Behind a 255 mm mop roller, whose wet pile of 25.5 mm radius rises past it, this part closes the hood and catches about 35 mL of dirty water a minute until a pump draws it off; staff remove and rinse it daily. From the roller's axis and mid-length, a 1 mm steel scraper lies on its rim at 2 mm up, the hood offers M3 threads facing down at 100 mm to either side and 46.5 mm back, a loose screen of 255 x 11.3 x 1 mm must lie with its underside 7 mm down, and a suction strainer 7 mm across hangs 46 mm to the right and 31.5 mm back, ending 11.5 mm down. Stay within 40 mm back except at the screws, 260 mm wide and 16 mm down; 2,000 a year.

The tray is a long trough, moulded in ABS, which stands dirty water and knocks in the sink. It starts 24 mm behind the axis. Its front wall is cut down to 3.5 mm below the axis, so the pile just brushes the lip and water from the scraper runs in behind it.

The walls are 1.6 mm thick above the screen and 2.6 mm below it. That step is the ledge on which the screen lies, so it lifts out without tools.

The sump's floor is 12.2 mm down, 0.7 mm under the strainer, so little water stays behind. With the screen in, the trough holds about 21 mL up to the lip, some 35 seconds of water. On a cross slope it holds less and can spill.

Two ears, 2 mm thick, take thumb screws into the hood, which clamp the scraper as well. The outer bottom edges are rounded by 2.5 mm.

The model, in CadQuery:

```python
"""Mop tray."""

import cadquery as cq

MOP = (80, 129, 36.5, 24, 70, 62)
HEAD_PIVOT_Z = 27
HOOD_WALL = 2.5
HOOD_LOW = -12
TRAY_SCREW = (100, 46.5)
SIDES = (1, -1)

TRAY_BOSSES = [(s * TRAY_SCREW[0], TRAY_SCREW[1]) for s in SIDES]
BLADE_TOP, MOP_BACK = HEAD_PIVOT_Z - MOP[3], MOP[2] + HOOD_WALL + 0.3
TRAY_FRONT, TRAY_LOW, TRAY_LIP, TRAY_WALL, TRAY_EAR = 24, HOOD_LOW - 2, -3.5, 1.6, 2
BLADE = 1
SCREEN_Z = -7
TRAY_RIM, TRAY_MIDDLE = BLADE_TOP - BLADE, (TRAY_FRONT + MOP_BACK) / 2
TRAY_OUTLINE = (2 * MOP[1] + 1, MOP_BACK - TRAY_FRONT, 3)  # width, height, corner radius
TRAY_STEP = TRAY_WALL + 1  # the wall under the screen's ledge


def drafted(outline, *levels):
    """A body with draft: an outline (width, height, radius) lofted straight through levels (growth, height)."""
    width, height, radius = outline
    sections = [
        cq.Sketch()
        .rect(width + 2 * grow, height + 2 * grow)
        .vertices()
        .fillet(radius + grow)
        .moved(cq.Location((0, TRAY_MIDDLE, z)))
        for grow, z in levels
    ]
    return cq.Workplane("XY").placeSketch(*sections).loft(ruled=True)


def trough():
    sump = (TRAY_OUTLINE[0] - 2 * TRAY_STEP, TRAY_OUTLINE[1] - 2 * TRAY_STEP, 1.4)
    ledge = drafted(sump, (-0.1, TRAY_LOW + 1.8), (0, SCREEN_Z)).faces("<Z").edges().fillet(1)
    end = MOP[1] - 2.5
    mouth = (
        cq.Workplane("XZ", origin=(0, TRAY_MIDDLE, 0))
        .polyline([
            (-end, TRAY_LIP),
            (end, TRAY_LIP),
            (end + 0.6, TRAY_RIM + 1),
            (-end - 0.6, TRAY_RIM + 1),
        ])  # its ends lean 5 degrees
        .close()
        .extrude(TRAY_MIDDLE - 20)
    )
    upper = drafted(TRAY_OUTLINE, (-TRAY_WALL - 0.1, SCREEN_Z), (-TRAY_WALL, TRAY_RIM + 1))
    return ledge.union(upper).union(mouth)


ears = (
    cq.Sketch()
    .push([(x, y - 1.5) for x, y in TRAY_BOSSES])
    .rect(14, 14)
    .reset()
    .vertices()
    .fillet(1)
    .reset()
    .push(TRAY_BOSSES)
    .circle(3.4 / 2, mode="s")
    .reset()
)

tray = drafted(TRAY_OUTLINE, (-0.16, TRAY_LOW), (0, TRAY_RIM)).faces("<Z").edges().fillet(2.5)
tray = tray.union(
    cq.Workplane("XY", origin=(0, 0, TRAY_RIM)).placeSketch(ears).extrude(-TRAY_EAR)
)
tray = tray.cut(trough())

result = tray
```
